- Connects a cabinet wire to one end of a transformer winding, up to 13 A. Six per transformer, 30,000 a year.
- The wire has an M4 ring or fork lug and is clamped from above by an M4 screw, with no loose nut.
- Datum: the face of the insulating sheet behind the terminal. In front of it come a 2.4 mm layer with a pocket, a 1.6 mm slotted layer and 0.5 mm of cloth. Sheet and layers hold the terminal; nothing else does.
- The screw's axis is upright, 12 mm out from the datum. Up to 28 mm is free outward.
- The winding's lead comes up from below, inside the board, in a channel 4.4 mm wide that runs through both layers up to the joint, and is soldered on. It is 2.59 mm bare, or 1.45 to 1.63 mm and doubled.
- Neighbouring terminals stand 21 mm apart at the datum and fan outward. Bare metal must keep 8 mm between them.
- Loads at the screw: 100 N down, 80 N outward on the wire, and the tightening twist.

At 30,000 a year a progressive die pierces, forks, taps, bends and crops the lug from brass strip. Brass C260 bends without cracking, solders well and takes a thread.

It is an angle: a 17.5 mm plate for the wire and a 40 mm leg buried in the board. The long leg spreads the tilt of the screwdriver's push over the board.

The strip is 2.3 mm thick, so it fits the 2.4 mm pocket and gives M4 3.3 pitches of thread without a nut. The push acts 10.85 mm from the middle of the leg: 100 x 10.85 / (10.5 x 2.3² / 6) = 117 MPa. The brass therefore can't be dead soft. In 1.5 mm the stress would be 286 MPa, with only two pitches of thread.

A width of 10.5 mm seats an M4 ring lug and leaves over 10 mm to the next terminal.

The leg ends in a fork, 2.7 mm wide and 8 mm deep. The 2.59 mm lead fits closely in it, so it stays put while it is soldered. A doubled lead is 2.9 to 3.26 mm across, so it goes in aslant, one strand in front of the other, and wedges between the tines. It then takes up to 2.86 mm of the channel's 4 mm depth. The 3 mm hole in the leg takes the die's pilot.

The model, in FreeCAD:

```python
"""Terminal lug."""

import math

import FreeCAD as App
import Part
from FreeCAD import Vector

LUG_T = 2.3
LUG_W = 10.5
LUG_REACH = 17.5
LUG_LEG = 40
LUG_R = 2
FORK_W, FORK_L, FORK_R, PILOT_D = 2.7, 8, 1.2, 3  # the bared lead, doubled if thin, is pinched and soldered in the leg's fork
SCREW_D = 4
SCREW_OUT = 12


def angle(reach, rise, width, thickness, radius):
    """A bent strip with its heel on the x axis, one leg along y and one along z."""
    def point(y, z):
        return Vector(-width / 2, y, z)

    outer = radius + thickness  # both bends are centred on (outer, outer)
    outer_mid = outer - outer * math.sqrt(0.5)
    inner_mid = outer - radius * math.sqrt(0.5)
    heel = Part.Arc(point(0, outer), point(outer_mid, outer_mid), point(outer, 0))
    inside = Part.Arc(point(outer, thickness), point(inner_mid, inner_mid), point(thickness, outer))
    foot = Part.makePolygon([point(outer, 0), point(reach, 0), point(reach, thickness), point(outer, thickness)])
    leg = Part.makePolygon([point(thickness, outer), point(thickness, rise), point(0, rise), point(0, outer)])
    section = Part.Wire(foot.Edges + [inside.toShape()] + leg.Edges + [heel.toShape()])
    return Part.Face(section).extrude(Vector(width, 0, 0))


lug = angle(LUG_REACH, LUG_LEG, LUG_W, LUG_T, LUG_R).rotated(Vector(0, 0, 0), Vector(0, 1, 0), 180)

screw_hole = Part.makeCylinder(SCREW_D / 2, LUG_T, Vector(0, SCREW_OUT, -LUG_T))

pilot = Part.makeCylinder(PILOT_D / 2, LUG_T, Vector(0, 0, -LUG_LEG / 2), Vector(0, 1, 0))
fork = Part.makeBox(FORK_W, LUG_T, 2 * FORK_L, Vector(-FORK_W / 2, 0, -LUG_LEG - FORK_L))
fork = fork.makeFillet(FORK_R, [e for e in fork.Edges if e.BoundBox.YLength > LUG_T / 2])

result = lug.cut(screw_hole).cut(pilot).cut(fork)
Part.show(result)
```
